We need the front and side enclosure of a wall-hung voltage stabilizer, 1,200 a year. Tooling for the whole product may cost €15,000. IP20 applies, in rooms up to 40 °C.

It slides from the front onto a steel chassis. Datum: the chassis's back, centre line and underside. The chassis is 513 mm high and 270 mm wide over its side flanges, which end 32 mm from the back; further forward it is 268.8 mm wide. The front edges of its top and bottom are straight for 99 mm, at 202.8 mm from the back, then recede at 15° on both sides.

M4 threads: on each side, 21 mm from the back, at heights of 50.5, 188.5, 326.5 and 464.5 mm; on top, at ±125.5 mm, 96 mm from the back, and at 0, 196.5 mm from the back. A sealed screw's cup, 7.6 mm in diameter with a 9.5 mm rim, sits in the front, 113.5 mm right and 505.5 mm up.

A display tray, 206 × 105 mm inside, is welded behind the front, its middle 447 mm up. Some of the fan's air leaves low at the front.

Press dies for a part this size would use up the tooling money, so the cover is laser cut and folded from 1 mm DC01, then painted. Two side bends and two 15° bends follow the chassis's outline. It comes out 272 mm wide and 516 mm high.

Flanges 15.5 mm wide lap over the chassis's top and bottom and carry the three top screws. They are mitred at each fold, so that they don't collide. The lower flange runs 1 mm under the chassis, which leaves play for sliding on. Inside, the cover is 270 mm wide: it has 0.6 mm on each side at the front, where its sides can't spread, and none over the side flanges, where their free rear edges can. Screw holes are 5 mm, giving M4 half a millimetre all round.

Low at the front are 35 slots of 39 × 6 mm, about 7,900 mm² open. At 6 mm wide they stop a 12 mm test finger. The opening above them matches the tray's inside, so the tray's walls end against the sheet behind its edge. The narrow strip over the opening is parted at one fold and held by the weld to the tray. The seal cup has an 8 mm hole.

The model, in CadQuery:

```python
"""Cover.

z = 0 is its underside, 2 mm below the chassis's; y = 0 is the chassis's back, and +x is to the left as seen from the front."""

import math
import cadquery as cq

WIDTH, TOP, DEPTH = 270, 515, 205
SIDE_SCREW_Y, SIDE_SCREW_Z, SIDE_SCREW_PITCH = 21, 52.5, 138
COVER_T, COVER_REAR, COVER_FLANGE, COVER_HOLE, MITRE_GAP = 1, 12, 15.5, 5, 0.2
FRONT_FLAT, FACET = 100, 15  # width of the middle face, and the angle of the two beside it
COVER_X, COVER_TOP = WIDTH / 2 + COVER_T, TOP + COVER_T
TOP_SCREWS = [(-125.5, 96), (125.5, 96), (0, 196.5)]
VENT_L, VENT_W, VENT_PITCH, VENT_COUNT, VENT_Z = 39, 6, (45.5, 9.5), (5, 7), 54
RECESS_W = 206
RECESS_H = 105
RECESS_Z = 449
SEAL_X = -113.5
SEAL_Z = 507.5
SEAL_HOLE = 8


def tan(degrees):
    return math.tan(math.radians(degrees))


def front_y(x, inset=0):
    """Where the faceted front lies at x, on a face that is inset from the cover's outside."""
    return min(DEPTH - inset, DEPTH - inset / math.cos(math.radians(FACET)) - (abs(x) - FRONT_FLAT / 2) * tan(FACET))


SIDE_SCREWS = [SIDE_SCREW_Z + k * SIDE_SCREW_PITCH for k in range(4)]


def prism(inset):
    """The upright block within the cover's walls, inset from their outside."""
    x, knee = COVER_X - inset, FRONT_FLAT / 2 - inset * tan(FACET / 2)
    half = [(x, COVER_REAR), (x, front_y(x, inset)), (knee, DEPTH - inset)]
    return (
        cq.Workplane("XY", origin=(0, 0, 2 * COVER_T))
        .polyline(half + [(-x, y) for x, y in reversed(half)])
        .close()
        .extrude(COVER_TOP - 4 * COVER_T)
        .edges("|Z and (not <Y)")
        .fillet(2 * COVER_T - inset)
    )


def cover_faces():
    """The cover's five flats, from +x round the front: where each starts on the outside, its way, its length and the bends at its ends."""
    shoulder = front_y(COVER_X)
    corners = [cq.Vector(x, y) for x, y in ((COVER_X, COVER_REAR), (COVER_X, shoulder), (FRONT_FLAT / 2, DEPTH), (-FRONT_FLAT / 2, DEPTH), (-COVER_X, shoulder), (-COVER_X, COVER_REAR))]
    bends = (0, 90 - FACET, FACET, FACET, 90 - FACET, 0)
    faces = []
    for a, b, first, last in zip(corners, corners[1:], bends, bends[1:]):
        way, before, after = (b - a).normalized(), 2 * COVER_T * tan(first / 2), 2 * COVER_T * tan(last / 2)
        faces.append((a + way * before, way, (b - a).Length - before - after, first, last))
    return faces


def cover_flange(edge, length, first, last):
    """A right-angle bend and the mitred flat beyond it; its free end at the back is rounded.

    edge lies on the inside face where the parent's flat ends: x along the bend, y out over the edge, z the way it folds."""
    t = COVER_T
    h = COVER_FLANGE - 2 * t
    x0, x1 = MITRE_GAP * bool(first), length - MITRE_GAP * bool(last)
    flat = (
        cq.Workplane("XZ", origin=(0, 2 * t, t))
        .polyline([(x0, 0), (x1, 0), (x1 - h * tan(last / 2), h), (x0 + h * tan(first / 2), h)])
        .close()
        .extrude(t)
    )
    if not (first and last):
        flat = flat.edges("|Y and >Z and " + (">X" if first else "<X")).fillet(5)
    bend = (
        cq.Workplane("XZ")
        .moveTo((x0 + x1) / 2, -t / 2)
        .rect(x1 - x0, t)
        .revolve(90, (0, t, 0), (1, t, 0))
    )
    return flat.union(bend).val().moved(cq.Location(edge))


def cover_openings():
    """Vents, recess and the seal's hole, measured round the outside from the middle of the front, and up."""
    reach, seal = (FRONT_FLAT / 2 + (x - FRONT_FLAT / 2) / math.cos(math.radians(FACET)) for x in (RECESS_W / 2, -SEAL_X))
    depth = 3 * COVER_T
    return (
        cq.Workplane("XZ", origin=(0, DEPTH, 0))
        .moveTo(-seal, SEAL_Z)
        .circle(SEAL_HOLE / 2)
        .extrude(depth, both=True)
        .moveTo(0, RECESS_Z)
        .rect(2 * reach, RECESS_H)
        .extrude(depth, both=True)
        # the strip over the recess is parted at one fold and welded to the tray
        .moveTo(-FRONT_FLAT / 2, RECESS_Z)
        .rect(2 * MITRE_GAP, COVER_TOP - 2 * COVER_T - RECESS_Z, centered=(True, False))
        .extrude(depth, both=True)
        .center(0, VENT_Z)
        .rarray(*VENT_PITCH, *VENT_COUNT)
        .slot2D(VENT_L, VENT_W)
        .extrude(depth, both=True)
    )


t, faces, openings = COVER_T, cover_faces(), cover_openings()
cover = prism(0).cut(prism(t))

for start, way, length, first, last in faces:
    inward = cq.Vector(-way.y, way.x)
    bottom = start + inward * t + cq.Vector(0, 0, 2 * t)
    top = start + inward * t + way * length + cq.Vector(0, 0, COVER_TOP - 2 * t)
    cover = cover.union(cover_flange(cq.Plane(bottom, way, inward), length, first, last))
    cover = cover.union(cover_flange(cq.Plane(top, way * -1, inward), length, last, first))

for s in (-1, 0, 1):  # each face is cut square to itself
    window = cq.Workplane("XY", origin=(s * FRONT_FLAT, DEPTH, COVER_TOP / 2)).box(FRONT_FLAT + 2, 8 * t, COVER_TOP)
    fold = s * FRONT_FLAT / 2
    cover = cover.cut(openings.intersect(window).rotate((fold, DEPTH, 0), (fold, DEPTH, 1), -s * FACET))

cover = cover.cut(
    cq.Workplane("YZ")
    .pushPoints([(SIDE_SCREW_Y, z) for z in SIDE_SCREWS])
    .circle(COVER_HOLE / 2)
    .extrude(COVER_X, both=True)
)
cover = cover.cut(
    cq.Workplane("XY", origin=(0, 0, COVER_TOP))
    .pushPoints(TOP_SCREWS)
    .circle(COVER_HOLE / 2)
    .extrude(-2 * t)
)

result = cover
```
